This part carries a robot's 7 kg drying tool behind a vertical pivot and lets it swing 30 degrees each way. Distances are from the pivot axis, heights from the floor. A steel hub, 30 mm in diameter, passes through it at the pivot. A spring's M5 shoulder screw sits 32 ahead, on a face 145 high. Rubber stops of 14 mm diameter, centred 36 behind and 149 high, have their faces 59.5 to each side. The tool's flat top lies 56 high; two M8 hand knobs clamp it, 196 behind and 130 to each side, and a hose fitting begins 222 behind. A tool that snags at floor level, up to 396 to one side, must pull off to the rear at about 200 N. The place is wet; 120 a year.

The pivot end lies 89 mm above the tool, so a flat arm won't do. I bend one 6 mm plate to a crank: level at 145, steeply down, then level at 56. A welded step would put a seam where the bending is high.

The arm is 60 wide. At 30 degrees, its edge then meets the stop 43 behind the pivot: 43 x tan 30 + 30 / cos 30 = 59.5. At the tool it widens to a crossbar of 296 for the knobs, and it ends 214 behind the pivot, clear of the hose fitting.

The knob slots are 9 wide and open to the rear, so a snagged tool slides out with its knobs. Until then, 200 N at the floor bend the arm with 200 x 0.148 = 30 N m, or 82 MPa on 360 mm³. A snag at a tip also twists the steep part with 200 x 0.396 x sin 69° = 74 N m; together that is about 210 MPa, so I take S355.

The model, in CadQuery:

```python
"""Swing arm. +x is the rear; the origin lies on the floor, 40 ahead of the pivot axis."""

import math
import cadquery as cq

SIDES = (-1, 1)
CLEAR = {3: 3.4, 4: 4.5, 5: 5.5, 6: 6.6, 8: 9, 10: 11}  # clearance holes


def both(points):
    """Points of the plan on both sides."""
    return [(x, s * y) for x, y in points for s in SIDES]


def upright(*xs):
    """Picks the edges that stand at the given x."""
    return lambda edge: any(abs(edge.Center().x - x) < 0.01 for x in xs)


def near(x, z):
    """Picks the bend edge through (x, z) on the centre plane."""
    return cq.selectors.NearestToPointSelector((x, 0, z))


PLATE = 6
BEND = {2: 2, 3: 3, 4: 4, 6: 8, 8: 10}  # inside radius by thickness
KINGPIN_X = 40
SWING_Z = 145
SWING_HALF = 30
SPRING_X = (-56, 8)
TOP_Z = (48, 56)
KNOBS = both([(236, 130)])

z, r = TOP_Z[1], BEND[PLATE]

# bent sheet, seen from the side
shift = PLATE * math.tan(math.atan2(SWING_Z - z, 180 - 146) / 2)
sheet = (
    cq.Workplane("XZ")
    .polyline([
        (-10, SWING_Z), (146, SWING_Z), (180, z), (270, z),
        (270, z + PLATE), (180 + shift, z + PLATE), (146 + shift, SWING_Z + PLATE), (-10, SWING_Z + PLATE),
    ])
    .close()
    .extrude(160, both=True)
)
sheet = sheet.edges(near(146, SWING_Z) + near(180 + shift, z + PLATE)).fillet(r)
sheet = sheet.edges(near(180, z) + near(146 + shift, SWING_Z + PLATE)).fillet(r + PLATE)

half = [(-2, 12), (20, SWING_HALF), (206, SWING_HALF), (216, 148), (254, 148)]
plan = (
    cq.Workplane("XY")
    .polyline(half + [(x, -y) for x, y in reversed(half)])
    .close()
    .extrude(200)
)
plan = plan.edges("|Z").filter(upright(-2, 206)).fillet(6)
plan = plan.edges("|Z").filter(upright(20)).fillet(20)
plan = plan.edges("|Z").filter(upright(216, 254)).fillet(8)

# open to the rear: a snagged squeegee pulls out together with its knobs, at about 200 N on a tip
slots = (
    cq.Workplane("XY", origin=(0, 0, z))
    .pushPoints([(x - CLEAR[8] / 2, y) for x, y in KNOBS])
    .box(30 + CLEAR[8] / 2, CLEAR[8], PLATE, centered=(False, True, False))
    .edges("|Z")
    .fillet(4.4)
)

arm = (
    sheet.intersect(plan)
    .copyWorkplane(cq.Workplane("XY", origin=(0, 0, SWING_Z + PLATE)))
    .pushPoints([(KINGPIN_X, 0)])
    .hole(30.2)
    .copyWorkplane(cq.Workplane("XY", origin=(0, 0, SWING_Z + PLATE)))
    .pushPoints([(SPRING_X[1], 0)])
    .hole(5)
    .cut(slots)
)

result = arm
```
